- Holds two sprung sealing blocks, a heating and a cooling one, in front of a band, and takes their springs' push.
- Datum: machine middle x = 0, mounting plate's underside z = 0, this part's face toward the blocks y = 0.
- Guide sleeves: 9 mm, pressed in, at x = -83, 7, 106 and 226, z = -37.
- Opening latches: 5 mm screws at x = -38 and 166, z = -37. Each latch rides on two M4 domed screws 9.5 mm above and below, and stops on a 3 mm pin 9 mm to the left and 6.5 up.
- Roller spring: M4 peg at x = 55, z = -11.
- Mounting plate: M5 threads at x = -102, 80 and 245, y = -14.
- Room: x from -120 to 265; belts run 56 mm below the plate.
- Total push about 90 N, blocks open. 600 a year.

All the holes lie in one upright face and the mounting threads in one level row, so an angle does the job: laser-cut from 3 mm S235 and folded once. It needs no welding and no tool of its own.

It runs from x = -112 to 258, inside the room and past the outermost sleeve and screw. The wall is 52 mm high, which takes in the lower domes and stays 4 mm above the belts. The foot is 21 mm wide and points away from the blocks, where a key reaches its screws.

Strength and stiffness are ample. 90 N at 34 mm below the foot, spread over 370 mm of 3 mm sheet, stresses it by about 6 N/mm², and the wall itself gives by less than 0.01 mm.

The four sleeve holes are reamed to 9 mm after cutting, because the sleeves are pressed in and guide the blocks. The latch screws get 6.6 mm clearance holes, since they move with the blocks.

The part in CadQuery (millimetres):

```python
"""Front holding plate."""

import cadquery as cq

SIDES = (-1, 1)
CLEAR = {3: 3.4, 4: 4.5, 5: 5.5, 6: 6.6, 8: 9}  # ISO 273 clearance holes
SEAL_Z = 1000
PLATE_TOP = 1045
PLATE_T = 8
PLATE_Z = PLATE_TOP - PLATE_T
HEAT_X = 166
HEAT_STUDS = 120
COOL_X = -38
COOL_STUDS = 90
PINCH_X = 55
HOLD_T = 3
HOLD_ENDS = (-112, 258)
HOLD_Z = 985
HOLD_FOOT = 21
HOLD_SCREWS = (-102, 80, 245)
HOLD_SCREW_ROW = 14
RAMP_OFF = 9.5
LATCH_PIN = (3, 12)
LATCH_PIN_AT = (-9, 6.5)
GUIDE_D = 9
BLOCKS = {"heating": (HEAT_X, HEAT_STUDS), "cooling": (COOL_X, COOL_STUDS)}
BLOCK_STUDS = [x + s * span / 2 for x, span in BLOCKS.values() for s in (-1, 1)]
LATCH_PINS = [(x + LATCH_PIN_AT[0], LATCH_PIN_AT[1]) for x, _ in BLOCKS.values()]
SPRING_Z = 1026


def holding_plate(holes):
    """An angle under the plate, which is z = 0; its face toward the blocks is y = 0, and its foot points away from them."""
    bottom = HOLD_Z - PLATE_Z
    bend = 2 * HOLD_T  # outside radius; the inside radius is HOLD_T
    plate = (
        cq.Workplane("YZ", origin=(HOLD_ENDS[0], 0, 0))
        .moveTo(0, bottom)
        .lineTo(0, -bend)
        .tangentArcPoint((-bend, 0), relative=False)
        .lineTo(-HOLD_FOOT, 0)
        .lineTo(-HOLD_FOOT, -HOLD_T)
        .lineTo(-bend, -HOLD_T)
        .tangentArcPoint((-HOLD_T, -bend), relative=False)
        .lineTo(-HOLD_T, bottom)
        .close()
        .extrude(HOLD_ENDS[1] - HOLD_ENDS[0])
    )
    plate = (
        plate.copyWorkplane(cq.Workplane("XY"))
        .pushPoints([(x, -HOLD_SCREW_ROW) for x in HOLD_SCREWS])
        .circle(CLEAR[5] / 2)
        .cutBlind(-HOLD_T)
    )
    for d, places in holes.items():
        plate = (
            plate.copyWorkplane(cq.Workplane("XZ", origin=(0, 0, SEAL_Z - PLATE_Z)))
            .pushPoints(places)
            .circle(d / 2)
            .cutBlind(HOLD_T)
        )
    return plate


ramps = [(x, s * RAMP_OFF) for x in (HEAT_X, COOL_X) for s in SIDES]

result = holding_plate({GUIDE_D: [(x, 0) for x in BLOCK_STUDS], CLEAR[6]: [(HEAT_X, 0), (COOL_X, 0)],
                        4: [*ramps, (PINCH_X, SPRING_Z - SEAL_Z)], LATCH_PIN[0]: LATCH_PINS})
```
